Two worms in each water monitor, 600 a year, drive its slow pan and tilt axes and must hold them still with the power off. Measured along the worm from the wheel's centre, a gearmotor's 10 mm shaft reaches in to −27 mm with a 4 mm key from −53 to −41 mm, a 71903 bearing (17 × 30 × 7) has its inner face at −44 mm, a 7200 B (10 × 30 × 9) fills 33 to 42 mm and stays in the housing when the worm is withdrawn, and a magnet holder with a 6 × 5 mm stem sits on the end face at 44 mm. The bronze wheel, at right angles and 61.4 mm away, has module 2, 50 right-hand teeth with 20° flanks and a 100.4 mm pitch diameter; the input is up to 4.3 N m at 72 rpm, or less at 200 rpm, in grease, and the worm must come out through a 30 mm bore.

Centre distance less half the wheel, 61.4 − 50.2, fixes an 11.2 mm pitch radius. One start of module 2 on 22.4 mm has a lead angle of 5.1°, which locks above a friction of 0.084.

420 stainless is turned, then hardened, so that the thread outlasts the bronze; the journals are ground and the flanks polished. The thread is 36 mm long, because the wheel's tip circle cuts the worm's pitch line over about 29 mm and each end loses 2 mm to a chamfer. At 26.4 mm over the tips it passes the 30 mm bore. Necks of 17.2 mm on both sides let the tool run out just below the 17.4 mm root.

The near journal is a press fit. The far one is 9.99 mm, so the worm slides out of the bearing that stays behind. The motor's socket is 10 mm by 29 mm deep with a 15 mm keyway. Over that keyway's corners only 1.4 mm of the 17 mm journal is left, the thinnest place in the piece.

CAD program (build123d, mm):

```python
"""Worm."""

import math
from build123d import *

MODULE = 2
TEETH = 50
WORM_PITCH_D = 22.4
LEAD_ANGLE = math.degrees(math.asin(MODULE / WORM_PITCH_D))
WHEEL_PITCH_D = MODULE * TEETH / math.cos(math.radians(LEAD_ANGLE))
LEAD = math.pi * WHEEL_PITCH_D / TEETH
WORM_SHOULDER = 42
WORM_COLLAR = -44
WORM_L, WORM_NECK_D, WORM_NECK_L, WORM_ROOT_W, WORM_ENDS = 36, 17.2, 10, 1.5, (-54, 44)
HOLDER_STEM = (6, 5)
WORM_SOCKET_L, WORM_KEYWAY_L = 29, 15
MOTOR_SHAFT_D = 10
MOTOR_KEY_W = 4
BEARINGS = {"71903": (17, 30, 7, 21.2), "7200": (10, 30, 9, 18.3), "608": (8, 22, 7, 12.5), "61816": (80, 100, 10, 88), "61814": (70, 90, 10, 78)}  # bore, outside, width, inner ring
DOWN = (Align.CENTER, Align.CENTER, Align.MAX)


def facing(origin, normal, x_dir=None):
    return Location(Plane(origin=origin, x_dir=x_dir, z_dir=normal))


def half_section(outside, inside=None):
    """Half section of a turned piece. Corners rise in z: (diameter, z), with a chamfer, or with 0 and a radius."""
    corners = outside + (inside or [(0, outside[0][1]), (0, outside[-1][1])])[::-1]
    with BuildSketch() as section:
        Polygon(*[(d / 2, z) for d, z, *_ in corners], align=None)
        for d, z, *edge in corners:
            if edge:
                corner = section.vertices().sort_by_distance((d / 2, z, 0))[0]
                chamfer(corner, edge[0]) if edge[0] else fillet(corner, edge[1])
    return Plane.XZ * section.sketch


def band(d1, d2, z1, z2):
    """Half section of a plain ring or groove."""
    return half_section([(max(d1, d2), z1), (max(d1, d2), z2)], [(min(d1, d2), z1), (min(d1, d2), z2)])


def grooves(*sizes):
    for size in sizes:
        revolve(band(*size), Axis.Z, mode=Mode.SUBTRACT)


def bore(d, depth):
    Cylinder(d / 2, depth, align=DOWN, mode=Mode.SUBTRACT)


WORM_TIP_D, WORM_ROOT_D = WORM_PITCH_D + 2 * MODULE, WORM_PITCH_D - 2.5 * MODULE
FAR_BEARING_Y = WORM_SHOULDER - BEARINGS["7200"][2]
WORM_NECK_END = WORM_L / 2 + WORM_NECK_L
NEAR_JOURNAL, FAR_JOURNAL = BEARINGS["71903"][0] + 0.01, BEARINGS["7200"][0] - 0.01  # m5 and g6 seats: the worm slides out of its far bearing, which cannot pass the wheel
WORM_OUTSIDE = [(NEAR_JOURNAL, WORM_ENDS[0], 0.5), (NEAR_JOURNAL, WORM_COLLAR), (20, WORM_COLLAR, 0.3), (20, -WORM_L / 2), (WORM_TIP_D, -WORM_L / 2, 2), (WORM_TIP_D, WORM_L / 2, 2), (WORM_NECK_D, WORM_L / 2),
                (WORM_NECK_D, WORM_NECK_END), (14, WORM_NECK_END + 2), (14, FAR_BEARING_Y), (FAR_JOURNAL, FAR_BEARING_Y), (FAR_JOURNAL, WORM_SHOULDER), (9.8, WORM_SHOULDER + 0.5), (9.8, WORM_ENDS[1], 0.5)]
WORM_RUN_OUT = (20, WORM_NECK_D, -WORM_NECK_END, -WORM_L / 2)

flare = (WORM_TIP_D / 2 + 0.5 - WORM_ROOT_D / 2) * math.tan(math.radians(20))
with BuildSketch(Plane.XZ) as gap:
    Polygon((WORM_ROOT_D / 2, -WORM_ROOT_W / 2), (WORM_TIP_D / 2 + 0.5, -WORM_ROOT_W / 2 - flare), (WORM_TIP_D / 2 + 0.5, WORM_ROOT_W / 2 + flare), (WORM_ROOT_D / 2, WORM_ROOT_W / 2), align=None)
turn = sweep(gap.sketch, Helix(LEAD, LEAD, WORM_PITCH_D / 2), is_frenet=True)
with BuildPart() as worm:
    revolve(half_section(WORM_OUTSIDE), Axis.Z)
    grooves(WORM_RUN_OUT)
    for k in range(-4, 4):
        add(Pos(0, 0, k * LEAD) * turn, mode=Mode.SUBTRACT)
    with Locations(facing((0, 0, WORM_ENDS[0]), (0, 0, -1))):
        bore(MOTOR_SHAFT_D, WORM_SOCKET_L)
    with Locations((0, 0, WORM_ENDS[0])):
        Box(MOTOR_SHAFT_D / 2 + 1.8, MOTOR_KEY_W, WORM_KEYWAY_L, align=(Align.MIN, Align.CENTER, Align.MIN), mode=Mode.SUBTRACT)
    with Locations((0, 0, WORM_ENDS[1])):
        bore(HOLDER_STEM[0] + 0.1, HOLDER_STEM[1] + 0.5)

result = worm.part
```
